- Covers belt, motor and circuit board on the upper half of a telescopic right thigh, below a separate hip cap.
- Datum: the hip axis at the thigh's inner face. Sizes are rearward, down and outward.
- Posts with M3 threads, tops 59 out: (23, 46), (48, 26), (23, 76), (23, 106) rearward and down. One more at (-26, 122), top 58 out.
- Housing: front face at -64, rear at 34 below a round head of radius 62.5, which is centred 1.5 ahead of the axis. The front has six M3 threads, 34 out, from 20 to 160 down in steps of 28.
- Parts inside reach 61 out.
- The hip cap ends 11.7 down. Its outside is 64.5 out, with a radius of 69 centred 2.5 behind the axis. The hip arm swings past at radius 73 about the axis.
- The knee's cover slides over this one; its inside is at -67.3, 37.3 and 65.3 out. Its upper edge travels from 135 to 255 down.
- Clamp levers travel on the rear face, with 16 mm feet from 124 to 303 down, 14 out. An index knob stands at 280 down, 31 out.
- A strap spacer, diameter 12, stands on the rear face at 84 down, 36 out.
- The thigh's length is read 340 down, 40 ahead of the axis.
- Knocks, disinfectant; 100 a year.

The cover has to fit between the drive at 61 mm and the sliding knee cover at 65.3. A 2.5 mm wall with its outside at 64.5 leaves 1 mm inside and 0.8 outside.

At 100 a year a mould isn't worth cutting. Sintered PA12 takes knocks and allows the inner bosses and the wrapped sides in one piece.

Five short bosses, 11 across, meet the posts, so their screws don't bend the skin. Six countersunk screws hold the front edge. All heads lie flush: the other cover slides over the lowest one in front, and the rest wipe clean.

From 117 down the rear wall is cut away up to 41 out, for the lever feet. A 12.6 hole passes the strap's spacer.

The body ends 270 down. From there a tongue 16 wide runs on to 340, and its tip is the pointer for the thigh's length.

CAD program (FreeCAD, mm):

```python
"""Thigh cover right.

The origin is the brief's datum. The left cover is drawn first, with x rearward, y up and z outward; the mirror at the end turns x forward.
"""

import math
import FreeCAD as App
import Part
from FreeCAD import Vector

CLEAR = {3: 3.4, 4: 4.5, 5: 5.5, 6: 6.6, 8: 9}
SUNK_HEAD = 2.24  # ISO 10642, in diameters
DECK = 29
FRONT = -64
REAR = 34
RAIL_TOP = 42
PLATEAU = 8
BLOCK_END = 117
HEAD_POSTS, THIGH_POSTS, LONG_POST = [(-51, -4), (51, -4), (23, 46)], [(48, 26), (23, 76), (23, 106)], (-26, 122)
HEAD_POST_H, LONG_POST_H = 30, 50
ADJUSTER_ANCHOR = (84, 36)
COVER_WALL, COVER_TOP, COVER_EDGE, COVER_SEAM, COVER_END, HIP_R = 2.5, 64.5, 5, 12, 270, 69
FRONT_SCREWS = (20, 48, 76, 104, 132, 160)
FRONT_SCREW_Z = 34
SCALE_X, POINTER = -40, 340
ANCHOR_SPACER = (12, 5)
FLAT = App.Placement()
SIDE = App.Placement(Vector(0, 0, 0), App.Rotation(Vector(1, 1, 1), 120))  # sketch in (y, z), heights along x


def polar(radius, degrees, centre=(0, 0)):
    return Vector(centre[0] + radius * math.cos(math.radians(degrees)), centre[1] + radius * math.sin(math.radians(degrees)), 0)


def toward(way, points):
    """Stations of a thigh half as y: way is -1 from the hip, 1 from the knee."""
    return [(p[0], way * p[1], *p[2:]) for p in points]


def outline(points):
    """A polygon; a third number rounds that corner."""
    runs = []
    for before, (x, y, *size), after in zip(points[-1:] + points[:-1], points, points[1:] + points[:1]):
        corner, size = Vector(x, y, 0), sum(size)
        back = (Vector(before[0], before[1], 0) - corner).normalize()
        on = (Vector(after[0], after[1], 0) - corner).normalize()
        half = back.getAngle(on) / 2
        leg = size / math.tan(half)
        crown = corner + (back + on).normalize() * (size / math.sin(half) - size) if size > 0 else None
        runs.append((corner + back * leg, crown, corner + on * leg))
    edges = []
    for (start, crown, end), following in zip(runs, runs[1:] + runs[:1]):
        if crown is not None:
            edges.append(Part.Arc(start, crown, end).toShape())
        edges.append(Part.LineSegment(end, following[0]).toShape())
    return Part.Face(Part.Wire(edges))


def box(x0, x1, y0, y1, radius=0):
    return outline([(x0, y0, radius), (x1, y0, radius), (x1, y1, radius), (x0, y1, radius)])


def pad(face, low, high, plane=FLAT):
    solid = face.translated(Vector(0, 0, low)).extrude(Vector(0, 0, high - low))
    return solid.transformed(plane.toMatrix())


def discs(diameter, spots, low, high, plane=FLAT):
    axis = plane.Rotation.multVec(Vector(0, 0, 1))
    return [Part.makeCylinder(diameter / 2, high - low, plane.multVec(Vector(x, y, low)), axis) for x, y in spots]


def cone(mouth, hole, face, way, spots, plane=FLAT):
    """A 90 degree countersink or lead-in; way is the direction into the metal."""
    axis = plane.Rotation.multVec(Vector(0, 0, way))
    return [Part.makeCone(mouth / 2, hole / 2 - 0.1, (mouth - hole) / 2 + 0.1, plane.multVec(Vector(x, y, face)), axis) for x, y in spots]


def sunk(size, face, floor, spots, plane=FLAT):
    """Clearance holes for countersunk screws."""
    holes = discs(CLEAR[size], spots, min(face, floor), max(face, floor), plane)
    return holes + cone(SUNK_HEAD * size, CLEAR[size], face, math.copysign(1, floor - face), spots, plane)


def paddle(way, radius, front, rear, length, blend):
    """A round head that is tangent to the front face, and the limb that leaves it."""
    centre = front + radius
    reach = math.sqrt((radius + blend) ** 2 - (rear + blend - centre) ** 2)
    angle = way * math.degrees(math.atan2(reach, rear + blend - centre))
    meet = polar(radius, angle, (centre, 0))
    middle = polar(blend, 180 + angle / 2, (rear + blend, way * reach))
    leave = Vector(rear, way * reach, 0)
    tangent = Vector(front, 0, 0)
    limb = Part.makePolygon([leave, Vector(rear, way * length, 0), Vector(front, way * length, 0), tangent])
    head = Part.Arc(tangent, Vector(centre, -way * radius, 0), meet).toShape()
    neck = Part.Arc(meet, middle, leave).toShape()
    return Part.Face(Part.Wire(limb.Edges + [head, neck]))


def cushion(face, top, edge):
    body = pad(face, 0, top)
    return body.makeFillet(edge, [e for e in body.Edges if e.CenterOfMass.z > top - 0.01])


def hip_skin(inset):
    """The outside of the upper thigh, or what lies so far under it."""
    face = paddle(-1, HIP_R - inset, FRONT - COVER_WALL + inset, REAR + COVER_WALL - inset, POINTER + 20, 12 + inset)
    return cushion(face, COVER_TOP - inset, COVER_EDGE - inset)


def make_thigh_cover_left():
    *short, long = toward(-1, [HEAD_POSTS[2], *THIGH_POSTS, LONG_POST])
    cover = hip_skin(0).cut(hip_skin(COVER_WALL))
    cover = cover.common(pad(outline(toward(-1, [
        (-80, COVER_SEAM), (80, COVER_SEAM), (80, COVER_END), (SCALE_X + 8, COVER_END, 5), (SCALE_X + 8, POINTER, 2),
        (SCALE_X - 8, POINTER, 2), (SCALE_X - 8, COVER_END, 5), (-80, COVER_END)])), -600, 600))  # the tongue's end shows the length on the scale
    cover = cover.cut(pad(box(-COVER_END - 10, -BLOCK_END, -10, RAIL_TOP - 1, 5), REAR - 1, REAR + 5, SIDE))  # cam levers and index plunger
    posts = discs(11, short, DECK + HEAD_POST_H, COVER_TOP - 1)
    posts += discs(11, [long], PLATEAU + LONG_POST_H, COVER_TOP - 1)
    cover = cover.fuse(posts).removeSplitter()
    holes = sunk(3, COVER_TOP, DECK, [*short, long])
    holes += sunk(3, FRONT - COVER_WALL, FRONT, [(-s, FRONT_SCREW_Z) for s in FRONT_SCREWS], SIDE)
    holes += discs(ANCHOR_SPACER[0] + 0.6, [(-ADJUSTER_ANCHOR[0], ADJUSTER_ANCHOR[1])], REAR, REAR + COVER_WALL, SIDE)
    return cover.cut(holes).removeSplitter()


part = make_thigh_cover_left()

result = part.mirror(Vector(0, 0, 0), Vector(1, 0, 0))
Part.show(result)
```
